Wanted: the inboard front cover of an exoskeleton's right hip drive, to keep clothing and fingers off a moving crank. 25 a year, dry use.

X runs along the drive from the hip axis, Y square to it, depth inboard from the middle plane.
- Frame: back edge 30 from the axis at 7 degrees to X; belly at Y 57.
- Crank and rods sweep radius 49.5, from 39 to 168 degrees (X toward Y), to depth 20.2.
- A 45 mm flange turns on the axis and comes out through the cover. The link on it sweeps past at depth 23, over the cover up to X 39, and stays 10 from the middle of the screw at (42, -8).
- A bracket is fitted first: a plate at X 58 to 134, top at depth 29.5, thickening inboard from Y 20. From X 72 on it runs out past the cover's belly.
- M3 threads at (42, -8), depth 20, and (88, 7), depth 29.5.
- Outer cover: meets this one at depth -3; its belly tongue, 1.8 thick, fills X 68 to 102 up to depth 19.2.
- Rear cover starts at X 102.
- Depth limit 35.

The cover has to follow a crank's sweep and fit over a bracket that is already in place. Printed PA12 gives that shape without a mould, in walls of 1.8 mm.

Over the crank the outer face lies at depth 22.5, 0.5 mm clear of the link. Its inside is then 0.5 mm clear of the rods' pins. From X 50 on, the face rises to depth 32 and passes 0.7 mm over the bracket's flat part. Where the bracket thickens, an opening from Y 17 out through the belly lets it through.

A 47 mm hole clears the turning flange by 1 mm all round. The back wall runs parallel to the frame's edge, 33 mm from the axis.

The belly is notched from X 68 to the rear, with 0.3 mm round the outer cover's tongue, so the cover can go on from inboard past the bracket. It ends 0.3 mm short of the rear cover.

Two posts, one seated on the frame and one on the bracket, take M3 screws.

The model, in CadQuery:

```python
"""Hip nose right.

The left cover is drawn first, with depth inboard along +Z. The result is its reflection, so there depth inboard runs along -Z.
"""

import math
import cadquery as cq

FRAME_HALF = 20
SEAT_SLOPE = 7  # the angle of the frame's back to X
NOSE_SCREWS = ((42, -8), (88, 7))
FLANGE_D = 45
COVER_WALL, COVER_GAP, COVER_R = 1.8, 0.3, 3
SEAM_X, SPLIT_Z = 102, -3
COVER_IN = 22.5
COVER_RAISED = 32
RAISED_X = 50
COVER_BACK, COVER_DEEP = 33, 60
NOSE_CHIN = ((-8, COVER_DEEP, 14), (-38, 44, 14), (-54.5, 6.5, 10))
BRACKET_THICK = 9.5
BRACKET_WAY = ((56.5, 17), (135.5, 17), (135.5, 53), (140, 62), (71.5, 62), (56.5, 31))  # what it takes from the hip's covers
BELLY_STEP = 68  # from here to the seam the parting of nose and cap steps in, so that the nose goes on over the bracket
CLEAR = {3: 3.4, 4: 4.5, 5: 5.5, 6: 6.6, 8: 9}


def polar(r, angle):
    return r * math.cos(math.radians(angle)), r * math.sin(math.radians(angle))


def rounded_body(points, wall, start, end):
    """The outline less a wall, extruded, with its top edge rounded; a third number rounds a corner."""
    outline = cq.Workplane("XY", origin=(0, 0, start)).polyline([p[:2] for p in points]).close()
    if wall:
        outline = outline.offset2D(-wall)
    body = outline.extrude(end - start)
    for x, y, *r in points:
        if r:
            corner = cq.selectors.NearestToPointSelector((x, y, (start + end) / 2))
            body = body.edges(corner).fillet(r[0] - wall)
    return body.faces(">Z").edges().fillet(COVER_R - wall)


def back_y(x, distance):
    """The Y of the line that runs along the frame's back at that distance from the joint."""
    return x * math.tan(math.radians(SEAT_SLOPE)) - distance / math.cos(math.radians(SEAT_SLOPE))


def nose_outline():
    chin = NOSE_CHIN[-1]
    brow = math.degrees(math.atan2(chin[1], chin[0]) + math.acos(COVER_BACK / math.hypot(*chin[:2])))
    back = 270 + SEAT_SLOPE
    crown = polar(COVER_BACK / math.cos(math.radians(back - brow) / 2), (back + brow) / 2)
    end = SEAM_X + 20
    return [(end, back_y(end, COVER_BACK)), (end, COVER_DEEP), *NOSE_CHIN, (*crown, COVER_BACK)]


def nose_body(wall, start, end):
    """The nose between two heights, less a wall, with the edge of its end face rounded; it runs on past the seam."""
    return rounded_body(nose_outline(), wall, start, end)


def raised_body(wall):
    """The swelling on a hip's inner nose that hides the bracket."""
    outline = [(RAISED_X, back_y(RAISED_X, COVER_BACK), 6), *nose_outline()[:2], (RAISED_X, COVER_DEEP, 6)]
    return rounded_body(outline, wall, COVER_IN - 6, COVER_RAISED - wall)


def cover_post(body, spot, seat, outside):
    """A post from a cover's wall to its seat on the frame or the bracket, with a screw hole."""
    base = cq.Workplane("XY", origin=(*spot, seat))
    post = base.circle(9 / 2).extrude(outside - 0.5 - seat)
    hole = base.circle(CLEAR[3] / 2).extrude(outside - seat)
    return body.union(post).cut(hole)


def belly_step(gap, top):
    """The cap's tongue in the belly or, with a gap round it, its notch in a nose."""
    x, y = BELLY_STEP - gap, COVER_DEEP - COVER_WALL - gap
    return (
        cq.Workplane("XY")
        .box(SEAM_X - x, COVER_DEEP + gap - y, top + gap - SPLIT_Z, centered=False)
        .translate((x, y, SPLIT_Z))
    )


TONGUE_TOP = FRAME_HALF - 0.8


def make_hip_nose_left():
    bracket_way = (
        cq.Workplane("XY", origin=(0, 0, TONGUE_TOP))
        .polyline(BRACKET_WAY)
        .close()
        .extrude(COVER_RAISED - TONGUE_TOP)
    )
    past_seam = (
        cq.Workplane("XY")
        .box(SEAM_X, 4 * COVER_DEEP, 4 * COVER_RAISED, centered=(False, True, True))
        .translate((SEAM_X - COVER_GAP, 0, 0))
    )
    flange = cq.Workplane("XY").circle((FLANGE_D + 2) / 2).extrude(COVER_RAISED)

    nose = (
        nose_body(0, SPLIT_Z + COVER_GAP, COVER_IN)
        .union(raised_body(0))
        .cut(nose_body(COVER_WALL, SPLIT_Z, COVER_IN - COVER_WALL))
        .cut(raised_body(COVER_WALL))
        .cut(belly_step(COVER_GAP, TONGUE_TOP))
        .cut(bracket_way)
        .cut(past_seam)
        .cut(flange)
    )
    nose = cover_post(nose, NOSE_SCREWS[0], FRAME_HALF, COVER_IN)
    return cover_post(nose, NOSE_SCREWS[1], FRAME_HALF + BRACKET_THICK, COVER_RAISED)


left_piece = make_hip_nose_left()

result = left_piece.mirror("XY")
```
